We need the fixed internal gear of a small planetary stage. Three planets roll inside it: 34 teeth, module 0.5, 20°, no shift, centres 11 mm from the axis. They push it round with 16.1 N·m at peak.

Use the rear face of the output bearing's outer ring as datum, measuring rearward. Your gear rests on that face.

- Planets: from 0.35 to 7.35 mm.
- Hub: aluminium, 43 mm bore, with only about 1 mm of wall. It must not be stretched.
- Keys in the hub: three round steel pins, 2.5 mm in diameter, centred on a 44.3 mm circle 120° apart, from 2.2 to 7.2 mm.
- Ring nut: presses on your rear face with about 1,450 N and must never touch the keys.

The gear slides in from behind and must come out for service. Mesh play about 0.05 mm. Greased; 1,000 a year.

A planet of 34 teeth at 11 mm needs a ring of 34 + 44 = 78 teeth, with its tips on 38 mm. The thin hub rules out a press fit. The outside is therefore 42.98 mm, a sliding fit whose play is filled with retaining compound.

Torque goes through the keys, at 16.1 / (3 × 0.0215) = 250 N each. Their shallow round grooves run the full length, so the gear slides over them from behind. At the grooves 0.76 mm of steel remains outside the tooth roots.

Such a thin ring would distort if quenched after cutting. I turn it from 42CrMo4 tube that is already tempered to about 30 HRC, and broach the teeth last. Internal teeth wrap round the planet's flanks, so the contact pressure is much lower than at the pinion and this hardness serves.

The length is 7.6 mm. It covers the planets and stands 0.4 mm past the keys, so the nut lands on the gear alone.

CAD program (CadQuery, mm):

```python
"""Ring gear. Its front face, on the brief's datum, lies at z = -5.5; rearward is -z."""

import math
import cadquery as cq

EDGE = 0.3  # broken edges and lead-ins
FINE_EDGE = 0.2
SLIP = 0.03  # play on the diameter of a pin
BOND = 0.02  # play of a seat that centres, filled with a retaining compound that lets go under a puller
HUB_BORE_D = 43
FRONT_BEARING = (3, 5.2, 8.4, 10, 4)  # 623
Z_FRONT_BEARING = -1.5
Z_GEARS = Z_FRONT_BEARING - FRONT_BEARING[4]
MODULE, PRESSURE_ANGLE = 0.5, 20  # as on the planets
RING_TEETH = 78
THINNING = 0.026
PLANET_START = 30
RING_D, RING_TIP_D, Z_RING, Z_CAP = HUB_BORE_D - BOND, MODULE * (RING_TEETH - 2), Z_GEARS, -13.1
KEY_D = 2.5
KEY_COUNT = 3
KEY_CIRCLE_D = 44.3
KEY_START = 50


def polar(radius, angle):
    return radius * math.cos(math.radians(angle)), radius * math.sin(math.radians(angle))


def circle_of(diameter, count, start=0):
    return [polar(diameter / 2, start + k * 360 / count) for k in range(count)]


def flank(teeth, shift, thinning, root_d, tip_d, count=3):
    """(radius, half angle of the tooth) along an involute flank, from root to tip."""
    alpha = math.radians(PRESSURE_ANGLE)
    base = MODULE * teeth / 2 * math.cos(alpha)
    half = (math.pi / 2 + 2 * shift * math.tan(alpha) - thinning / MODULE) / teeth + math.tan(alpha) - alpha
    first, last = (math.sqrt(max((d / 2 / base) ** 2 - 1, 0)) for d in (root_d, tip_d))
    rolls = [first + (last - first) * k / (count - 1) for k in range(count)]
    return [(base * math.hypot(1, t), math.degrees(half - t + math.atan(t))) for t in rolls]


def gear_outline(workplane, teeth, shift, thinning, root_d, tip_d):
    """An involute outline with a tooth on +x; for inner teeth it is the hole."""
    side = flank(teeth, shift, thinning, root_d, tip_d)
    foot, step = side[0][1], 360 / teeth
    outline = workplane.moveTo(*polar(root_d / 2, -foot))
    for middle in (k * step for k in range(teeth)):
        rising = [polar(r, middle - a) for r, a in side]
        falling = [polar(r, middle + a) for r, a in reversed(side)]
        outline = (
            outline.threePointArc(rising[1], rising[2])
            .threePointArc(polar(tip_d / 2, middle), falling[0])
            .threePointArc(falling[1], falling[2])
            .threePointArc(polar(root_d / 2, middle + step / 2), polar(root_d / 2, middle + step - foot))
        )
    return outline.close()


RING_FORM = (RING_TEETH, 0, -THINNING, RING_TIP_D, MODULE * (RING_TEETH + 2.5))
KEYWAY_PLACES = circle_of(KEY_CIRCLE_D, KEY_COUNT, KEY_START - PLANET_START)  # centres of the grooves for the keys

front = cq.Workplane("XY", origin=(0, 0, Z_RING))
teeth = gear_outline(front, *RING_FORM).extrude(Z_CAP - Z_RING)
keyways = front.pushPoints(KEYWAY_PLACES).circle((KEY_D + SLIP) / 2).extrude(Z_CAP - Z_RING)

ring = (
    cq.Workplane("XY", origin=(0, 0, Z_RING))
    .circle(RING_D / 2)
    .extrude(Z_CAP - Z_RING)
    .faces(">Z").edges().chamfer(EDGE)
    .faces("<Z").edges().chamfer(FINE_EDGE)
    .cut(teeth)
    .cut(keyways)
)

result = ring
```
